On each side of a part stocker's welded base, something has to carry one post of the upright guard frame, which stands outside the base. Measured from the machine's centre, the base's side wall has its outer face at x = 380 mm, a round deck of 552.5 mm radius lies on top, and the post's foot, 10 mm thick with 11 mm holes at (569, 117) and (561, 220), reaches out to x = 586 and from y = 98 to 240, its underside level with the deck's. A person leaning on the frame can bring 450 N m about the x axis into one foot; 80 are needed a year, for left and right, at shin height beside an aisle.

The foot hangs about 200 mm outside the wall, so I need a stiff shelf that welds to both wall and deck. A flat plate of 15 mm S235 does it without ribs. It is 185 mm wide, from y = 60 to 245, which supports the whole foot. Treated as a strip in twist, it sees 3 × 450,000 / (185 × 15²) = 32 MPa.

The thickness also gives the two M10 screws 15 mm of thread, so no nuts are needed underneath. The plate is laser-cut and welded in first; the threads are cut afterwards, so weld distortion doesn't move them.

Both outer corners are rounded to 10 mm, because people walk past them. The holes go right through and the plate is flat, so the same piece turned over serves the other side.

The part in OpenSCAD (millimetres):

```openscad
/* Outrigger. */

$fn = 96;
eps = 0.01;

BASE_X = 380;
PLATE_T = 15;  // the outrigger's thickness
FRAME_X = 586;
TUBE = 50;
POST_X = FRAME_X - TUBE / 2;
POST_BOLTS = [[569, 117], [POST_X, 220]];
OUTRIGGER_Y = [60, 245];
CORNER_R = 10;
BOLT_D = 10;

// The plate's outline, rounded at its two outer corners
module outline() {
    hull() {
        translate([BASE_X, OUTRIGGER_Y[0]])
            square([FRAME_X - CORNER_R - BASE_X, OUTRIGGER_Y[1] - OUTRIGGER_Y[0]]);
        for (y = [OUTRIGGER_Y[0] + CORNER_R, OUTRIGGER_Y[1] - CORNER_R])
            translate([FRAME_X - CORNER_R, y])
                circle(r = CORNER_R);
    }
}

// Through holes at each place
module holes(places, d, depth) {
    for (p = places)
        translate(p)
            cylinder(d = d, h = depth + 2 * eps, center = true);
}

difference() {
    linear_extrude(height = PLATE_T, center = true)
        outline();
    holes(POST_BOLTS, BOLT_D, PLATE_T);
}
```
